- Seals a hinged window on the underside of a camera head against dust, splashes and cleaning alcohol.
- Datum: the head's centre axis. The seat is a ledge, a hexagon with three long and three short sides. Its outer wall is 62 mm from the axis at the long sides and 80 mm at the short ones; its inner edge is at 59.5 and 77.5 mm.
- With the window pressed fully home, its frame stops 1.65 mm from the ledge.
- Held only by its hinge and a catch, the frame may hang back 0.3 mm at the catch.
- A gloved hand must be able to push the window shut, so the seal may push back with 30 N at most.
- It must stay in place when the window is open.
- 150 a year.

The gap is not constant: 1.65 mm when pressed home, 1.95 mm at the catch when let go. Thin solid rubber squeezed only 0.2 mm would lose contact. A soft, thick seal keeps it, so I use 2.5 mm closed-cell EPDM sponge. It is squeezed 34 % when home and still 22 % at the catch.

Force decides the softness. The strip is 2.3 mm wide and about 480 mm round, or 1,100 mm². At some 22 kPa it pushes back with 24 N, inside the limit. Closed cells keep liquid from soaking through.

The sheet is self-adhesive and sticks to the ledge, so it stays when the window swings away. Its outer edge keeps 0.2 mm from the wall, which makes it easy to lay.

It is laser-cut in one closed piece. There is no joint at a corner to leak.

The model, in FreeCAD:

```python
"""Rim seal."""

import math

import FreeCAD as App
import Part
from FreeCAD import Vector

TOOL_R = 3.5  # inside corners that a 6 mm cutter leaves
LONG, SHORT = 64.5, 88  # axis to the long and to the short sides
WALL = 5
SHORT_EXTRA = 5.5
LAND = 2.5
GASKET_PLAY = 0.2
SEAL_T = 2.5


def hexagon(height, inset=0.0, radius=TOOL_R):
    """The housing's outline, or one that lies inset inside its long sides."""
    to_long = LONG - inset
    to_short = SHORT - inset - (SHORT_EXTRA if inset else 0)
    half = (2 * to_long - to_short) / math.sqrt(3)  # half a short side
    points = []
    for angle in (90, 210, 330):
        turn = App.Rotation(Vector(0, 0, 1), angle)
        points.append(turn.multVec(Vector(to_short, -half, 0)))
        points.append(turn.multVec(Vector(to_short, half, 0)))
    face = Part.Face(Part.makePolygon(points + points[:1]))
    prism = face.extrude(Vector(0, 0, height))
    corners = [e for e in prism.Edges if e.BoundBox.ZLength > height / 2]
    return prism.makeFillet(radius, corners)


def make_rim_seal():
    outer = hexagon(SEAL_T, LAND + GASKET_PLAY)
    return outer.cut(hexagon(SEAL_T, WALL))


result = make_rim_seal()
Part.show(result)
```
